When a press-tending gripper lifts a formed tube, the tube's flat side slides up this part until it meets a fixed stop that is mounted here too. From the stop's underside on the centre line, the flat side ends up 12 to 44 mm below; four posts with M6 threads stand behind at 63 mm to either side, 1 mm below and 66 mm above; the stop takes three M6 screws 22 mm above, 18 mm apart; and an M12x1 barrel sensor looks out 58 mm to the left, seen from the tube, and 25 mm below. The tube pushes the stop up with 415 N, 40 mm in front of this part, and presses on the part itself with 110 N. Emulsion runs over it, and two are made a year.

Wet steel tubes slide on this face, which would soon wear paint through, so it is bare 304 stainless. A flat plate is enough: laser cut, then countersunk and tapped in a jig.

It is 6 mm thick, so the stop's M6 screws get six turns and the M12x1 sensor also threads straight in. The stop's load makes 415 × 40 = 16,600 Nmm. Across the row of three screw holes, 132 mm of width remains: 16,600 / (132 × 6² / 6) = 21 MPa.

The plate is 150 x 114 mm. It reaches 39 mm below the stop, so it backs 27 of the flat side's 32 mm and surrounds the sensor. At the top it ends 9 mm above the upper posts.

The post screws are countersunk, so no head can catch the tube. Two more M6 holes lie 46 mm above the stop's underside.

CAD program (CadQuery, mm):

```python
"""Support plate.

It is drawn lying on its back: y is up, and the tube slides on the face at z = 6. The origin is on the centre line, 18 mm above the stop's underside.
The sizes give heights on the gripper, where the stop's underside is at 601.
"""

import cadquery as cq

SUPPORT, SUPPORT_Z, SUPPORT_SPARES = (150, 114, 6), 619, (16, 647)
STOP_Z = 601
STOP_SCREWS = (18, 22)
SUPPORT_POST_X = 63
SUPPORT_POST_Z = (600, 667)
PART_SENSOR = (58, 576)
SIDES = (1, -1)
CLEARANCE = {3: 3.4, 4: 4.5, 5: 5.5, 6: 6.6, 8: 9, 10: 11}


def both(*points):
    """The points and their mirror images about x = 0."""
    return [(s * p[0], *p[1:]) for p in points for s in SIDES]


SUPPORT_POSTS = both(*[(SUPPORT_POST_X, z) for z in SUPPORT_POST_Z])
SUPPORT_TAPS = [(i * STOP_SCREWS[0], STOP_Z + STOP_SCREWS[1]) for i in (-1, 0, 1)] + both(SUPPORT_SPARES)

result = (
    cq.Workplane("XY")
    .box(*SUPPORT, centered=(True, True, False))
    .edges("|Z").fillet(3)
    .faces(">Z").workplane(origin=(0, 0, 0))
    .pushPoints([(x, z - SUPPORT_Z) for x, z in SUPPORT_POSTS])
    .cskHole(CLEARANCE[6], 2 * 1.12 * 6, 90)  # ISO 10642
    .pushPoints([(-PART_SENSOR[0], PART_SENSOR[1] - SUPPORT_Z)])
    .hole(12)
    .pushPoints([(x, z - SUPPORT_Z) for x, z in SUPPORT_TAPS])
    .hole(6)
)
```
